- The driven end of a conveyor roller, linked to its neighbours by round belts.
- Datum: the inner face of the conveyor's side wall.
- A ball bearing, 32 mm outside and 9 mm wide, starts 8 mm from the wall.
- Two belts, 4.8 mm thick, run at 57 and 89 mm. Boxes pass over them and must not ride on them.
- The roller's steel tube starts at 100 mm: 48.3 mm outside, bored 45.7 mm for a depth of 17 mm.
- A fixed axle passes through; its cross pins need 16 mm of diameter.
- Loads: 245 N on the bearing, and up to 9.3 N m from the belts at start.
- Number: 900 a year.

Everything on this part is round and shares one axis, so it is turned from 6061-T6 bar in two set-ups.

The belts must not lift a box. Each groove is therefore 4.8 mm deep, the belt's full thickness, and the belt lies flush with the 48.3 mm surface. A 2.5 mm groove radius fits the belt with slight play. The tube's own wall is too thin to cut such a groove in, but the solid head keeps 5.3 mm between groove and bore.

The bore is 28 mm, well clear of the pins. It also leaves a shoulder behind the 31.98 mm seat, against which the bearing is pressed.

At the other end a 16 mm spigot of 45.62 mm enters the tube, with 0.08 mm for retaining compound. At 9.3 N m the bond sees 9300 / (22.8 × 2290) = 0.18 MPa. Chamfers lead in both the bearing and the spigot.

The part in OpenSCAD (millimetres):

```openscad
// Roller head. z = 0 is its outer face, 8 mm from the side wall's inner face; z runs away from the wall.

$fn = 96;

ROLLER_D = 48.3;
ROLLER_END = 8;
HEAD_END = 100;
SPIGOT = 16;
ROLLER_BORE = 28;
GROOVES = [57, 89];
GROOVE_RADIUS = 2.5;
GROOVE_DEPTH = 4.8;
ROLLER_BEARING_D = 32;
ROLLER_BEARING_W = 9;

TUBE_SEAT = 45.7;
SPIGOT_D = TUBE_SEAT - 0.08;  // bonded with retaining compound

// A plug for the tube, with a bearing seat in its outer face (z = 0).
module roller_end(flange_length) {
    seat = ROLLER_BEARING_D / 2 - 0.01;
    end = flange_length + SPIGOT;
    rotate_extrude()
        polygon([
            [seat + 0.5, 0],
            [ROLLER_D / 2 - 1, 0],
            [ROLLER_D / 2, 1],
            [ROLLER_D / 2, flange_length],
            [SPIGOT_D / 2, flange_length],
            [SPIGOT_D / 2, end - 1],
            [SPIGOT_D / 2 - 1, end],
            [ROLLER_BORE / 2, end],
            [ROLLER_BORE / 2, ROLLER_BEARING_W],
            [seat, ROLLER_BEARING_W],
            [seat, 0.5]
        ]);
}

module belt_grooves(start) {
    centre = ROLLER_D / 2 - GROOVE_DEPTH + GROOVE_RADIUS;
    for (z = GROOVES)
        translate([0, 0, z - start])
            rotate_extrude()
                hull()
                    for (x = [centre, centre + 6])
                        translate([x, 0])
                            circle(r = GROOVE_RADIUS);
}

difference() {
    roller_end(HEAD_END - ROLLER_END);
    belt_grooves(ROLLER_END);
}
```
